Closes the rear of a small air cylinder for good and carries its soft stop. Depths are measured forward from the housing's rear face.

- Housing: a 7.8 mm recess down to a flat shoulder at 1 mm, a cone from 6.8 to 6.3 mm that ends at 1.69 mm, then a 6.3 mm seat.
- The housing's rim is pressed inward over the part: a lip 0.25 mm wide between 0.2 and 0.5 mm deep, along 20 mm of its edge.
- An O-ring, 5 x 0.8 mm, seals in the 6.3 mm seat at up to 12 bar. It must enter without being cut.
- The stop is an elastic ring that rests on the part at 3.1 mm. It has an inner lip of 2 mm diameter, 0.6 mm high, then a 2.8 mm hole, and is 1.5 mm thick. It gives 0.3 mm under load and is to be held without glue.
- Load: 108 N rearward.
- 10,000 pieces a year.

Everything here is round, so the cap is turned from 6061-T6 bar and anodised.

The head is 7.75 mm across and 0.5 mm thick, and just fills the space between shoulder and lip. When the rim is pressed over, the shoulder takes that force and the O-ring none. In use, 108 N pulls on the head's edge about 0.64 mm outside the plug, which bends it at roughly 105 MPa.

The plug is 6.25 mm, a push fit in the seat. Its groove is 5.05 mm in diameter, so the O-ring stands at 6.65 mm, inside the cone's 6.8 mm mouth, and is squeezed by about a fifth.

On the front face a button holds the elastic ring: a 2 mm neck 0.65 mm long, then a 2.6 mm catch, square below and tapered above so that the ring goes on easily. It ends 0.5 mm under the ring's face, out of the piston's reach.

The model, in build123d:

```python
"""Rear cap. Z points to the rear, from 0 on the face that carries the elastic ring, 3.1 deep in the housing; places in the housing count from its front face."""

from build123d import *

STROKE = 5
TRAVEL = STROKE + 0.2  # buffer to buffer: the stroke is 5 +0.5/0, and must not fall short with thick buffers
EDGE = 0.1  # broken edges of the turned pieces
LEAD = 0.3  # length of the lead-ins
LENGTH = 25.5
BORE_FLOOR = 7.1
CAP_SEAT_D = 6.3
HEAD_SEAT_D, HEAD_SEAT_START = 7.8, 24.5  # the cap's head stops on this shoulder, outside every lead-in
BUSH_FLANGE = 0.7
FRONT_BUFFER_THICK = 1
REAR_BUFFER_THICK = 1.5
BUFFER_LIP_D, BUFFER_LIP = 2, 0.6  # the rear one's inner lip, which catches behind the cap's button
FRONT_BUFFER_START = BORE_FLOOR + BUSH_FLANGE
RETAINER_THICK = 0.8
MAGNET_THICK = 2
MAGNET_END_PLAY = 0.2
GUIDE_RING_WIDTH = 1.2
BOSS_LENGTH = MAGNET_END_PLAY + MAGNET_THICK + GUIDE_RING_WIDTH
HUB_LAND = 0.65
HUB_GROOVE_WIDTH = 1.4
HUB_GROOVE_START = BOSS_LENGTH + HUB_LAND
HUB_LENGTH = HUB_GROOVE_START + HUB_GROOVE_WIDTH + HUB_LAND
PISTON_FRONT = FRONT_BUFFER_START + FRONT_BUFFER_THICK + TRAVEL
HUB_START = PISTON_FRONT + RETAINER_THICK
PISTON_REAR = HUB_START + HUB_LENGTH
CAP_FACE = PISTON_REAR + REAR_BUFFER_THICK
CAP_SUNK, CAP_PLAY = 0.5, 0.05  # a push fit, with its head held between the shoulder and the staked lip
CAP_D, HEAD_D = CAP_SEAT_D - CAP_PLAY, HEAD_SEAT_D - CAP_PLAY
HEAD_START, CAP_LENGTH = HEAD_SEAT_START - CAP_FACE, LENGTH - CAP_SUNK - CAP_FACE
CAP_GROOVE_D, CAP_GROOVE_START, CAP_GROOVE_WIDTH = 5.05, 0.4, 1.05
BUTTON_D, BUTTON_NECK, BUTTON_LENGTH = 2.6, BUFFER_LIP + 0.05, 1  # it ends 0.5 under the buffer's face
ON_FACE = (Align.CENTER, Align.CENTER, Align.MIN)


def round_section(d, start, end, mode=Mode.ADD):
    """A diameter between two places on the axis."""
    with Locations((0, 0, start)):
        Cylinder(d / 2, end - start, align=ON_FACE, mode=mode)


def ring(*corners, mode=Mode.ADD):
    """Revolves a half section, given as (diameter, z)."""
    revolve(Face(Wire.make_polygon([(d / 2, 0, z) for d, z in corners])), Axis.Z, mode=mode)


def groove(outside_d, bottom_d, start, width):
    ring((bottom_d, start), (outside_d + 1, start), (outside_d + 1, start + width), (bottom_d, start + width), mode=Mode.SUBTRACT)


def lead_in(d, z, run, rise=EDGE):
    """Tapers the end of the diameter d at z over the length run, which counts along Z."""
    ring((d - 2 * rise, z), (d + 1, z), (d + 1, z + run), (d, z + run), mode=Mode.SUBTRACT)


def rims(piece, *places):
    """The circular edges at the given (diameter, z)."""
    circles = piece.edges().filter_by(GeomType.CIRCLE)
    return [e for e in circles if any(abs(2 * e.radius - d) < 1e-4 and (e.arc_center - Vector(0, 0, z)).length < 1e-4 for d, z in places)]


with BuildPart() as cap:
    round_section(CAP_D, 0, HEAD_START)
    round_section(HEAD_D, HEAD_START, CAP_LENGTH)
    groove(CAP_D, CAP_GROOVE_D, CAP_GROOVE_START, CAP_GROOVE_WIDTH)
    lead_in(CAP_D, 0, LEAD)
    chamfer(rims(cap, (HEAD_D, HEAD_START)), EDGE)
    # Button for the rear buffer: a cone to go on, and a square catch behind it
    round_section(BUFFER_LIP_D, -BUTTON_NECK, 0)
    ring((0, -BUTTON_LENGTH), (BUFFER_LIP_D + EDGE, -BUTTON_LENGTH), (BUTTON_D, -BUTTON_NECK - EDGE), (BUTTON_D, -BUTTON_NECK), (0, -BUTTON_NECK))

result = cap.part
```
